Each cylinder of a drone's two-stroke engine, 64 cm³ at 7,500 rpm, needs a passage for hot gas from its port to a common silencer, 300 a year in all. From the centre of the port, whose axis points aft, 13 degrees outward and 8 degrees down, the silencer is a crosswise drum 57 mm in diameter with its axis 154 mm aft and 112 mm lower, to be entered from straight above, 36 mm outboard of the port. A generator 140 mm in diameter spins about an axis 62 mm inboard and 44 mm above the port, from 46 to 91 mm aft of it, and the engine shakes everything at 125 Hz. A stay screwed to the engine reaches the top of the passage 110 mm from the port.

The two axes meet 160 mm from the port, so one bend of 82° joins them. I bend it in 304 stainless tube, which stands the heat and welds to flange and silencer, and paint it after welding.

The tube is 19.05 mm outside with a 1 mm wall. A cylinder moves 64 cm³ × 125/s = 8 L/s, perhaps 24 L/s when hot; through 228 mm² that is about 105 m/s, reasonable for so short a pipe.

The bend's radius is 45 mm, more than twice the diameter, so the thin wall bends over a mandrel without folding. It leaves a straight 121 mm from the port, which the bender grips, and 28 mm down to the silencer, enough for the end to enter the drum by 6 mm.

Past the generator the straight leg keeps about 8 mm clear, which leaves room for a layer of insulation. One bend also means one bending set-up, and the same pipe serves both sides.

The silencer weighs about 0.3 kg and hangs 154 mm aft of the ports. Carried by the flange welds alone, it could crack them at 125 Hz, so each pipe is also welded to its stay, just ahead of the bend, before the engine runs.

The model, in FreeCAD:

```python
"""Exhaust pipe. It leaves the flange along z and bends toward x."""

import math
import FreeCAD as App
import Part
from FreeCAD import Vector


def sin(degrees):
    return math.sin(math.radians(degrees))


def cos(degrees):
    return math.cos(math.radians(degrees))


def tan(degrees):
    return math.tan(math.radians(degrees))


CRANK_Z = 602
PORT_AT, PIPE_SPLAY, PIPE_DIP, PIPE_RUN = (62, 42, -44), 13, 8, 160
PIPE_D = 19.05
PIPE_WALL = 1
PIPE_BEND_R = 45
PIPE_WAY = Vector(sin(PIPE_SPLAY) * cos(PIPE_DIP), cos(PIPE_SPLAY) * cos(PIPE_DIP), -sin(PIPE_DIP))
PIPE_CORNER = Vector(*PORT_AT) + PIPE_WAY * PIPE_RUN
CAN_D = 57.15
CAN_Z = 446
PIPE_DROP = CRANK_Z + PIPE_CORNER.z - CAN_Z - CAN_D / 2 + 6
PIPE_TURN = 90 - PIPE_DIP
PIPE_LEGS = (PIPE_RUN - PIPE_BEND_R * tan(PIPE_TURN / 2), PIPE_DROP - PIPE_BEND_R * tan(PIPE_TURN / 2))


def bent_rod(radius):
    """A solid round rod along the pipe's centreline."""
    bend_start = Vector(0, 0, PIPE_LEGS[0])
    bend_centre = Vector(PIPE_BEND_R, 0, PIPE_LEGS[0])
    bend_axis = Vector(0, 1, 0)

    first = Part.makeCylinder(radius, PIPE_LEGS[0])
    disc = Part.Face(Part.Wire(Part.makeCircle(radius, bend_start)))
    bend = disc.revolve(bend_centre, bend_axis, PIPE_TURN)
    last = Part.makeCylinder(radius, PIPE_LEGS[1], bend_start).rotated(bend_centre, bend_axis, PIPE_TURN)
    return first.multiFuse([bend, last]).removeSplitter()


result = bent_rod(PIPE_D / 2).cut(bent_rod(PIPE_D / 2 - PIPE_WALL))
Part.show(result)
```
